A child swings this floppy ear on the right side of a toy puppy's head and tugs at it. 200,000 are needed a year.

Distances are from the head's middle plane, along the ear's pin:
- The pin ends in a spigot from 29.3 to 39.5 mm, 7.2 mm across at its tip, with two flats 6.4 mm apart that lie along the ear's length. The ear is fixed to it last, from outside.
- The spigot stands in an 11.2 mm bore in the head, in which the ear's root turns.
- The cheek lies at about 35 mm beside the pin and bulges to 43.7 mm some 32 mm away toward the chin. The ear swings over it, 96 degrees one way from hanging and 26 the other.
- Worst load: 45 N outward, 50 mm below the pin.
- It must look soft and full, yet be light.

A tug of 45 N at 50 mm puts 2.25 N m into the root, so the work lies in leading that moment from a thin shell into the pin. The ear is an ABS shell, injection moulded, 1.8 mm thick and open toward the head. That keeps it light and lets one core form the whole inside.

Three lengthwise webs, 1.3 mm thick, run from the boss to 22 mm below the pin, and a fourth crosses at the pin. Whether they hold the full tug is to be tested.

The boss is 10.6 mm across at its end and grows with its draft to about 11, still free in the 11.2 mm bore. Its socket follows the spigot's flats with 0.1 mm of room a side for glue, so the ear can't twist on its pin. The rim is bowed to a radius of 125 mm: it stands 38 mm from the middle plane at the pin and 44 mm further down, clear of the cheek.

The part in CadQuery (millimetres):

```python
"""Ear right."""

import math
import cadquery as cq

THIN = 1.8
RIB = 1.3
DRAFT = 1
LEAST_DRAFT = 0.6
EAR = [(-3, 9), (3.5, 7, -9, 5.3, 4.5, 2.2), (10.5, -5.5, -9, -5.5, 6.5, 2.2), (15, -20, -8, -17, 8, 2.2), (17.7, -35, -12.3, -29, 9, 2.2),
       (15.3, -46.5, -13.5, -42.5, 8, 2.2), (9.3, -53, -8, -51.5, 4.5, 2.2), (1, -55)]
EAR_Y = 44.2
EAR_CROWN = -38
EAR_BOW = 125
EAR_SPIGOT = (7.2, 29.3, 39.5)
EAR_BOSS = 10.8
EAR_WEB_X, EAR_WEB_END = 3.7, -22  # the webs that carry a pull on the ear into its boss: the outer two from the middle one; their end


def lean(z0, z1, draft):
    return abs(z1 - z0) * math.tan(math.radians(draft))


def rod(d, z0, z1, draft=DRAFT):
    """A boss, or the pin that forms a hole: d across at its tip z0, growing with the draft toward z1."""
    cone = cq.Solid.makeCone(d / 2, d / 2 + lean(z0, z1, draft), abs(z1 - z0), cq.Vector(0, 0, z0), cq.Vector(0, 0, z1 - z0))
    return cq.Workplane(obj=cone)


def bar(xs, ys, z0, z1, draft=DRAFT):
    """A rib or pocket: xs by ys at its tip z0, growing with the draft toward z1."""
    (x0, x1), (y0, y1) = xs, ys
    grow = 2 * lean(z0, z1, draft)
    return (
        cq.Workplane("XY", origin=((x0 + x1) / 2, (y0 + y1) / 2, z0))
        .rect(x1 - x0, y1 - y0)
        .workplane(offset=z1 - z0)
        .rect(x1 - x0 + grow, y1 - y0 + grow)
        .loft(ruled=True)
    )


def about(middle, width):
    return middle - width / 2, middle + width / 2


def curve(ts, values, odd):
    """A cubic spline through values; at the tips of a body, sizes run out straight (odd) and centres level."""
    steps = [b - a for a, b in zip(ts, ts[1:])]
    rates = [(b - a) / h for a, b, h in zip(values, values[1:], steps)]
    slopes = [0.0] * len(ts)
    for _ in range(30):
        for i in range(1, len(steps)):
            slopes[i] = (steps[i] * (3 * rates[i - 1] - slopes[i - 1]) + steps[i - 1] * (3 * rates[i] - slopes[i + 1])) / (2 * (steps[i] + steps[i - 1]))
        if odd:
            slopes[0], slopes[-1] = (3 * rates[0] - slopes[1]) / 2, (3 * rates[-1] - slopes[-2]) / 2

    def at(t):
        k = sum(t > s for s in ts[1:-1])
        u, h = (t - ts[k]) / steps[k], steps[k]
        return (1 + 2 * u) * (1 - u) ** 2 * values[k] + u * (1 - u) ** 2 * h * slopes[k] + u * u * (3 - 2 * u) * values[k + 1] + u * u * (u - 1) * h * slopes[k + 1]

    return at


def sections(rows):
    """Point (t along, turn round) on a body whose sections pass through rows (A, B, half width, fullness)."""
    rows = [(*rows[0], *rows[0], 0, rows[1][5]), *rows[1:-1], (*rows[-1], *rows[-1], 0, rows[-2][5])]
    sizes = [((ax + bx) / 2, (ay + by) / 2, half, (ax - bx) / 2, (ay - by) / 2, n) for ax, ay, bx, by, half, n in rows]
    run = [0]
    for p, q, s, t in zip(rows, rows[1:], sizes, sizes[1:]):
        run.append(run[-1] + (math.dist(p[:2], q[:2]) + math.dist(p[2:4], q[2:4]) + 2 * math.dist(s[:3], t[:3])))
    laws = [curve([r / run[-1] for r in run], column, k in (2, 3, 4)) for k, column in enumerate(zip(*sizes))]

    def point(t, turn):
        x, y, half, dx, dy, n = [law(t) for law in laws]
        c, s = math.cos(math.radians(turn)), math.sin(math.radians(turn))
        r = (abs(c) ** n + abs(s) ** n) ** (-1 / n)
        return cq.Vector(x + dx * r * c, y + dy * r * c, half * r * s)

    return point


def lofted(rings, tolerance):
    """A solid under a smooth surface through open rings of points."""
    for ring in (rings[0], rings[-1]):
        middle = sum(ring, cq.Vector()) / len(ring)
        normal = sum(((a - middle).cross(b - middle) for a, b in zip(ring, ring[1:])), cq.Vector()).normalized()
        ring[:] = [p - normal * (p - middle).dot(normal) for p in ring]
    surface = cq.Face.makeSplineApprox(rings, tol=tolerance, minDeg=3, maxDeg=3)
    first, last, one, other = sorted(surface.Edges(), key=lambda e: e.Length())
    ends = [cq.Face.makeFromWires(cq.Wire.assembleEdges([e, cq.Edge.makeLine(e.endPoint(), e.startPoint())])) for e in (first, last)]
    # the long edges run opposite ways round the surface; round a crossed strip between them they run alike
    crossed = cq.Face.makeRuledSurface(one, other)
    sides = [e for e in crossed.Edges() if e.isSame(one) or e.isSame(other)]
    base = cq.Face.makeRuledSurface(*sides)
    return cq.Solid.makeSolid(cq.Shell.makeShell([surface, base, *ends]))


def skin(rows, wall=0, lift=lambda y: 0):
    """The body of rows, less a wall all round; true on the +Z side and somewhat past its parting."""
    point = sections(rows)

    def inside(t, turn):
        p = point(t, turn)
        normal = (point(t + 1e-4, turn) - p).cross(point(t, turn + 0.01) - p).normalized()
        p = p - normal * (wall * math.copysign(1, normal.dot(p - point(t, turn + 180))))
        return p + cq.Vector(0, 0, lift(p.y))

    rings = [[inside(0.008 + 0.984 * i / 71, 90 + 6 * k) for k in range(-21, 22)] for i in range(72)]
    return cq.Workplane(obj=lofted(rings, 0.03))


def ear_lift(y):
    return EAR_Y - EAR_BOW + math.sqrt(EAR_BOW ** 2 - (y - EAR_CROWN) ** 2)


def under_ear(shift=0):
    """All that lies on the head's side of the ear's rim."""
    return cq.Workplane("YZ", origin=(-100, EAR_CROWN, EAR_Y - EAR_BOW + shift)).circle(EAR_BOW).extrude(200)


def ear_spigot(play):
    """A round with two flats along Y."""
    across, start, end = EAR_SPIGOT
    d, z0, z1 = across + 2 * play, end + 5 * play, start - play
    return rod(d, z0, z1).intersect(bar(about(0, d - 0.8), about(0, 2 * d), z0, z1))


def make_ear_left():
    """About its pin; Z counts from the head's middle."""
    room = (
        skin(EAR, THIN, lift=ear_lift)
        .cut(bar(about(0, 30), about(0, RIB), 38, 50))  # webs round the boss
        .cut(bar(about(0, RIB), (EAR_WEB_END, 12), 41.5, 55))
        .cut(bar(about(0, RIB), (-9, 12), 38.5, 42))
    )
    for s in (-1, 1):
        room = room.cut(bar(about(s * EAR_WEB_X, RIB), (EAR_WEB_END, 0), 38, 55, LEAST_DRAFT))

    boss = (
        rod(EAR_BOSS - 0.2, EAR_SPIGOT[1], 50)
        .rotate((0, 0, 0), (0, 0, 1), 37)  # its seam clear of the webs
        .intersect(skin(EAR, THIN / 2, lift=ear_lift).union(under_ear(0.3)))
    )
    return skin(EAR, lift=ear_lift).cut(under_ear()).cut(room).union(boss).cut(ear_spigot(0.1))


result = make_ear_left().mirror("XY")
```
